A chain takes the drive from a ring bender's main shaft up to a countershaft for the top roll. Please design the driving sprocket, 150 a year.

The main shaft turns at 35 rpm, both ways, and the countershaft must run at 20.7 rpm. Its sprocket has 27 teeth and sits 190.5 mm higher. The chain is 10B-1: pitch 15.875 mm, rollers 10.16 mm, 9.65 mm between the inner plates, plates 14.7 mm high.

Positions count forward from the shaft's rear bearing plate. The chain's middle runs at 31.5 mm. The shaft is 35 mm (g6), with a key 10 x 8 x 32 mm whose middle lies at 44 mm. Forward of the chain the shaft is free for 150 mm.

A friction limiter on the large sprocket slips at 180 N m. The sprocket must not creep along the shaft. It runs under a hood, oiled by hand.

Speeds of 35 and 20.7 rpm with 27 teeth above call for 16 teeth here. At the limiter's 180 N m this sprocket sees 180 × 16/27 = 107 N m.

The toothed plate is 9 mm thick, which leaves 0.65 mm between the chain's inner plates. The teeth thin to 6.6 mm at the tips, to enter the links easily.

With its hub the sprocket is 34 mm long, enough for the whole 32 mm key, whose flank then sees 6.1 kN on about 22 × 3.2 mm, or 87 MPa. The hub points forward, since little more than its own length is free toward the bearing plate. At 60 mm across it stays 2.5 mm below the chain's plates and leaves 9 mm of steel over the keyway.

An M8 set screw presses on the key and stops the sprocket creeping. The blank is turned from C45, its tooth gaps are milled, and the keyway is broached straight through.

CAD program (CadQuery, mm):

```python
"""Small sprocket: z runs rearward from the toothed plate's front face, which lies 36 mm forward of the bearing plate."""

import math
import cadquery as cq


def sin(degrees):
    return math.sin(math.radians(degrees))


def cos(degrees):
    return math.cos(math.radians(degrees))


KEYS = {12: (4, 4, 2.5, 1.8), 19: (6, 6, 3.5, 2.8), 24: (8, 7, 4, 3.3), 30: (8, 7, 4, 3.3), 35: (10, 8, 5, 3.3),
        40: (12, 8, 5, 3.3), 50: (14, 9, 5.5, 3.8)}  # DIN 6885: width, height, depth in shaft, depth in hub
KEY_CORNER = 0.5
DRIVE_D = 35
LINK = 15.875
CHAIN_ROLLER = 10.16
SMALL_TEETH = 16
SPROCKET_T = 9
SPROCKET_HUB = 25
SPROCKET_HUB_D = 60


def turned(points):
    """A half section, in (radius, z) points, revolved about z."""
    return cq.Workplane("XZ").polyline(points).close().revolve(360, (0, 0, 0), (0, 1, 0))


def keyed_bore(d, z0, z1):
    """H7 bore with chamfered mouths, and a DIN 6885 keyway on +x."""
    r, floor = d / 2, d / 2 + KEYS[d][3]
    hole = turned([(0, z0), (r + 1, z0), (r, z0 + 1), (r, z1 - 1), (r + 1, z1), (0, z1)])
    keyway = (
        cq.Workplane("XY", origin=(0, 0, z0))
        .box(floor, KEYS[d][0], z1 - z0, centered=(False, True, False))
        .edges("|Z").fillet(KEY_CORNER)
    )
    return hole.union(keyway)


def polar(radius, degrees):
    return cq.Vector(radius * cos(degrees), radius * sin(degrees), 0)


def sprocket_radius(teeth):
    return LINK / 2 / sin(180 / teeth)


def sprocket_tip(teeth):
    return round(2 * sprocket_radius(teeth) + 7)


def sprocket_gap(teeth):
    """Half of an ISO 606 tooth gap on +x: the flank's outer end, its heel on the roller's seat, and the root."""
    centre, seat = cq.Vector(sprocket_radius(teeth), 0, 0), 0.505 * CHAIN_ROLLER
    heel = centre + polar(seat, 118)
    return heel + polar(8, 28), heel, centre - cq.Vector(seat, 0, 0)


def toothed_rim(teeth):
    """A sprocket's plate, with the teeth thinned to enter the chain; one tooth is on +x."""
    tip, (toe, heel, root) = sprocket_tip(teeth) / 2, sprocket_gap(teeth)
    rim = turned([(0, 0), (tip - 4, 0), (tip, 1.2), (tip, SPROCKET_T - 1.2), (tip - 4, SPROCKET_T), (0, SPROCKET_T)])
    gap = (
        cq.Workplane("XY")
        .moveTo(heel.x, heel.y)
        .threePointArc((root.x, root.y), (heel.x, -heel.y))
        .lineTo(toe.x, -toe.y)
        .lineTo(toe.x, toe.y)
        .close()
        .extrude(SPROCKET_T)
    )
    for i in range(teeth):
        rim = rim.cut(gap.rotate((0, 0, 0), (0, 0, 1), (i + 0.5) * 360 / teeth))
    return rim


hub_r = SPROCKET_HUB_D / 2
hub = turned([(0, -SPROCKET_HUB), (hub_r - 1, -SPROCKET_HUB), (hub_r, 1 - SPROCKET_HUB),
              (hub_r, SPROCKET_T - 1), (hub_r - 1, SPROCKET_T), (0, SPROCKET_T)])
cross_hole = cq.Workplane("YZ", origin=(0, 0, -SPROCKET_HUB / 2)).circle(8 / 2).extrude(SPROCKET_HUB_D)

result = (
    toothed_rim(SMALL_TEETH)
    .union(hub)
    .cut(keyed_bore(DRIVE_D, -SPROCKET_HUB, SPROCKET_T))
    .cut(cross_hole)
)
```
